Please design the cover for a cable junction inside a lit display cabinet. Caretakers unplug a 25-pin D-sub there by hand, from below. Visitors can see it.

It goes on a sheet-metal rear wall. Measure forward from that wall, x from the cabinet's middle and z from the floor. The harness comes through the wall in a 32 mm grommet at x -383, z 1544, with a rim 36 mm across. A mirror covers the wall up to z 1525, and its face is 4 mm forward. A retaining strip and screw heads stand 10 mm forward near its top edge. A moving bridge passes above z 1595. The claw's parking place leaves 50 mm of depth. The socket mounts from inside, with M3 jack screws 47 mm apart. We build 100 cabinets a year.

The cover has to hide the harness, carry the socket and stay below the bridge. I fold it from 0.8 mm DC01, laser-cut, and coat it white.

Three bends make the shape, and two more fold a 10 mm lip back along both ends of the front face. A 20 mm flange lies on the wall above the mirror, with its top at z 1585, 10 mm under the bridge. It takes two screws 120 mm apart through 4 mm holes. From there the sheet comes forward 32 mm, drops to z 1398 and turns back toward the mirror. It stops 7 mm from the wall, so 3 mm stays free in front of the glass.

That lower shelf holds the socket, facing down. The opening is 43 x 11.5 mm, with a 3.2 mm slot across it for the jack screws. The cover is 170 mm wide, so the harness can turn from the grommet down to the socket. The ends stay open from the wall to the lips, 22 mm, and the mirror's strip runs through them.

Without the lips, the front face is too limp for plugging by hand. A push of 50 N on the plug acts 15 mm behind that face, a moment of 750 N mm. On a plain section of 170 x 0.8 mm (7.25 mm4) and a height of 167 mm, that bows the face 750 x 167² / (2 x 210,000 x 7.25) = 7 mm toward the wall, and the shelf's edge strikes the mirror. The lips raise the section to about 440 mm4, which cuts the bow to 750 x 167² / (2 x 210,000 x 440) = 0.1 mm. They stop 3 mm short of the face's upper and lower folds. The sheet still gives a little there and in the flange on the wall, and the 3 mm in front of the glass are for that.

CAD program (FreeCAD, mm):

```python
"""Junction cover. Hides the harness and holds its socket in the rear left corner. The wall's face is y = 0, and forward is -y."""

import math
import FreeCAD as App
import Part
from FreeCAD import Vector

X = Vector(1, 0, 0)
Y = Vector(0, 1, 0)
Z = Vector(0, 0, 1)
SIDES = (-1, 1)  # left and right, or front and rear
CLEAR = {2: 2.4, 3: 3.4, 4: 4.5, 5: 5.5, 6: 6.6, 8: 9, 2.9: 3.4, 3.5: 4, 4.2: 4.8}  # clearance hole for each screw
THIN = 0.8
MIRROR_T = 3
JUNCTION_X, JUNCTION_Z, JUNCTION_D = (-468, -298), (1398, 1585), 32
JUNCTION_LIP, LIP_Z = 10, (JUNCTION_Z[0] + 3, JUNCTION_Z[1] - 23)  # stiffens both ends of the front face, and stops short of its other folds
DSUB_SCREWS = 47
DSUB_CUT = (43, 11.5)


def rounded_line(points):
    """Closed line through (a, b) points, with an arc at each point that has a radius as its third value."""
    spots, runs = [Vector(p[0], p[1], 0) for p in points], []
    for k, (spot, point) in enumerate(zip(spots, points)):
        if len(point) < 3:
            runs.append([spot])
            continue
        back = (spots[k - 1] - spot).normalize()
        on = (spots[(k + 1) % len(spots)] - spot).normalize()
        half = back.getAngle(on) / 2
        reach, sag = point[2] / math.tan(half), point[2] / math.sin(half) - point[2]
        runs.append([spot + back * reach, spot + (back + on).normalize() * sag, spot + on * reach])
    edges = []
    for k, run in enumerate(runs):
        if len(run) == 3:
            edges.append(Part.Arc(*run).toShape())
        following = runs[(k + 1) % len(runs)][0]
        if (following - run[-1]).Length > 1e-6:
            edges.append(Part.makeLine(run[-1], following))
    return Part.Wire(edges)


def shifted(points, distance):
    """The open line that runs at a distance to the left of the points."""
    spots, out = [Vector(p[0], p[1], 0) for p in points], []
    steps = [(b - a).normalize() for a, b in zip(spots, spots[1:])]
    for k, spot in enumerate(spots):
        before, after = steps[max(k - 1, 0)], steps[min(k, len(steps) - 1)]
        moved = spot + (Z.cross(before) + Z.cross(after)) * (distance / (1 + before.dot(after)))
        out.append((moved.x, moved.y, *(radius - math.copysign(1, before.cross(after).z) * distance for radius in points[k][2:])))
    return out


def bent(points, thickness):
    """The section of a sheet that lies to the left of the points. Bends have an inside radius of one thickness."""
    line = list(points)
    for k in range(1, len(line) - 1):
        a, b, c = (Vector(p[0], p[1], 0) for p in line[k - 1:k + 2])
        line[k] = (*line[k], 2 * thickness if (b - a).cross(c - b).z > 0 else thickness)
    return Part.Face(rounded_line(line + shifted(line, thickness)[::-1]))


def middle(ends):
    return (ends[0] + ends[1]) / 2


def length(ends):
    return ends[1] - ends[0]


JUNCTION_SCREWS = [Vector(middle(JUNCTION_X) + side * 60, -THIN, JUNCTION_Z[1] - 9) for side in SIDES]
COUPLER = Vector(JUNCTION_X[0] + 30, 15 - JUNCTION_D, JUNCTION_Z[0])

low, high = JUNCTION_Z
section = [(-THIN, high), (-THIN, high - 20), (-JUNCTION_D, high - 20), (-JUNCTION_D, low), (-MIRROR_T - 4, low)]  # the shelf ends 3 mm in front of the glass
profile = bent(section, THIN)
profile.Placement = App.Placement(X * JUNCTION_X[0], App.Rotation(Vector(1, 1, 1), 120))  # x to y, and y to z
cover = profile.extrude(X * length(JUNCTION_X))

for x in JUNCTION_X:
    corner = Vector(x - 2 * THIN, -JUNCTION_D - 2 * THIN, LIP_Z[0] - 1)
    cover = cover.cut(Part.makeBox(4 * THIN, 4 * THIN, length(LIP_Z) + 2, corner))  # room for the lips' bends, with a 1 mm notch at each end

(left, right), lip_edge = JUNCTION_X, JUNCTION_LIP - JUNCTION_D
profile = bent([(left, lip_edge), (left, -JUNCTION_D), (right, -JUNCTION_D), (right, lip_edge)], THIN)
profile.translate(Z * LIP_Z[0])
cover = cover.fuse(profile.extrude(Z * length(LIP_Z))).removeSplitter()

for spot in JUNCTION_SCREWS:
    cover = cover.cut(Part.makeCylinder(CLEAR[3.5] / 2, 2, spot, Y))

wide, deep = DSUB_CUT
cover = cover.cut(Part.makeBox(wide, deep, THIN, COUPLER - Vector(wide / 2, deep / 2, 0)))
reach, radius = DSUB_SCREWS / 2, 3.2 / 2
slot = Part.Face(Part.Wire([
    Part.makeLine(Vector(-reach, -radius, 0), Vector(reach, -radius, 0)),
    Part.Arc(Vector(reach, -radius, 0), Vector(reach + radius, 0, 0), Vector(reach, radius, 0)).toShape(),
    Part.makeLine(Vector(reach, radius, 0), Vector(-reach, radius, 0)),
    Part.Arc(Vector(-reach, radius, 0), Vector(-reach - radius, 0, 0), Vector(-reach, -radius, 0)).toShape(),
]))
slot.translate(COUPLER)
cover = cover.cut(slot.extrude(Z * THIN))

result = cover.removeSplitter()
Part.show(result)
```
